High on the inside of each foot of a large outdoor dinosaur figure is a short extra toe, and it needs a claw. The toe is coated foam and ends in a face about 84 mm across. A 9.525 mm steel rod, glued into the toe, stands 45 mm out of the middle of that face, square to it. On the right foot the flesh under the toe runs on 7 mm past the face, starting 18 mm from its middle. The claw should curve clearly downward and look in scale with the toe, at 120 to 180 mm long. It takes sun, rain and frost, and the odd knock during cleaning. We make 40 a year.

Sunlight and frost decide the material: ASA keeps its colour and toughness outdoors. At 40 a year it is printed from filament, with no mould to pay for.

The root is an oval of 64 x 52 mm, so it sits inside the toe's 84 mm face and leaves a rim of flesh round it. The claw is 150 mm long along its curve and bends through 55 degrees, which carries the tip 67 mm to one side. It keeps most of its thickness over the first quarter, then tapers to a blunt tip about 4 mm wide.

A knock would peel a claw that was only glued to foam. A straight 9.7 mm bore, 46 mm deep, takes the steel rod with room for glue and 1 mm to spare at its end, so the root's face closes on the toe. Holes print a few tenths of a millimetre small, so this one is cleared with a 9.7 mm drill. The bore ends where the claw is still thick.

On the right foot the lowest 14 mm of a flat root would land on the flesh that stands 7 mm past the toe's face, and hold the claw off by as much. So the root's underside is stepped back 8 mm, starting 16 mm from its middle. That leaves about 1 mm for glue past the end of the flesh and 2 mm beside it, and 11 mm of plastic between the step and the bore. The left toe has no such flesh. There the step is filled with about 4 ml of silicone in the toe's colour when the claw is glued on, so one claw serves both feet.

CAD program (build123d, mm):

```python
"""Dewclaw. The middle of its root is the origin, z runs out of the toe along the rod, and it curls toward +x, the toe's underside."""

import math
from build123d import *

CLAWS = {"Long toe claw": (54, 265, "Toe claw rod"), "Short toe claw": (50, 205, "Toe claw rod"), "Dewclaw": (32, 150, "Toe claw rod"),
         "Finger claw": (17, 62, "Finger claw rod")}
CLAW_RODS, CLAW_CURL = {"Toe claw rod": (9.525, 45, 70), "Finger claw rod": (6.35, 16, 30)}, 55
ROOT_STEP = (16, 8)  # clears the flesh under the right toe: x where it starts, and its depth


def sind(a):
    return math.sin(math.radians(a))


def cosd(a):
    return math.cos(math.radians(a))


UP = (Align.CENTER, Align.CENTER, Align.MIN)


def claw_bore(rod):
    return round(CLAW_RODS[rod][0] + 0.17, 1)


def curved_claw(radius, length, rod):
    bend = length / math.radians(CLAW_CURL)
    with BuildPart() as part:
        for share, size in ((0, 1), (0.25, 0.93), (0.5, 0.72), (0.75, 0.43), (1, 0.06)):
            a = share * CLAW_CURL
            with BuildSketch(Plane((bend * (1 - cosd(a)), 0, bend * sind(a)), x_dir=(cosd(a), 0, -sind(a)), z_dir=(sind(a), 0, cosd(a)))):
                Ellipse(radius * size, 0.82 * radius * size)
        loft()
        Cylinder(claw_bore(rod) / 2, CLAW_RODS[rod][1] + 1, align=UP, mode=Mode.SUBTRACT)
    return part.part


step_x, step_depth = ROOT_STEP
result = curved_claw(*CLAWS['Dewclaw']) - Pos(step_x, 0, 0) * Box(40, 60, 2 * step_depth, align=(Align.MIN, Align.CENTER, Align.CENTER))
```
